Two parallel stainless tubes, 38 mm across with 4 mm walls and centres 420 mm apart, carry the foot supports of a tilt table. A cross member is needed near their free ends to hold them apart. It is also the stop on which both pedal levers land when a patient stands. Measured from the middle, each lever lands between 81 and 125 mm out, depending on how the feet are spaced, with up to 520 N. A 3 mm clear shield is fixed to the member's outer side, 150 mm either side of the middle. The unit is wiped with disinfectant every day and is in plain view. 200 are needed a year.

Stainless 304 matches the rails, welds to them and takes disinfectant without paint, which the landing levers would chip.

I choose round tube, 22 x 4. Its span between the rails is 382 mm. With the ends taken as free to turn and both levers landing 81 mm out, bending is 520 N × 110 mm = 57 N·m. On 874 mm³ that is 65 MPa, about a third of the yield.

The 4 mm wall also gives the shield's screws a full thread: two M4 holes at 150 mm either side, in the outer face only. No nuts or welded bosses are needed.

The tube is sawn square to 410 mm. Each end passes through the rail's wall and stops 5 mm short of its centre, so the rails' holes set its place along them before welding and a cut end never shows. It can still slide and turn in those holes: until it is tacked, a jig must hold the rails at 420 mm centres and the tube midway between them, with its M4 holes facing squarely outward.

CAD program (build123d, mm):

```python
"""End tube."""

from build123d import *

SIDES = (-1, 1)  # near, far
MEMBER_Y = 210
END_TUBE = (22, 4)
GUARD_SCREW_Y = 150
HIGH = (Align.CENTER, Align.CENTER, Align.MAX)


def toward(side):
    return Rot(-90 * side, 0, 0)


def ring_section(size, plane=Plane.XY):
    with BuildSketch(plane) as section:
        Circle(size[0] / 2)
        Circle(size[0] / 2 - size[1], mode=Mode.SUBTRACT)
    return section.sketch


def holes(d, depth, way, *spots):
    """Holes that start at the spots, on a face that looks the given way."""
    with Locations(*(Pos(*spot) * way for spot in spots)):
        Cylinder(d / 2, depth, align=HIGH, mode=Mode.SUBTRACT)


with BuildPart() as tube:
    extrude(ring_section(END_TUBE, Plane.YZ), MEMBER_Y - 5, both=True)
    holes(4, END_TUBE[0] / 2, toward(1), *((side * GUARD_SCREW_Y, END_TUBE[0] / 2, 0) for side in SIDES))

result = tube.part
```
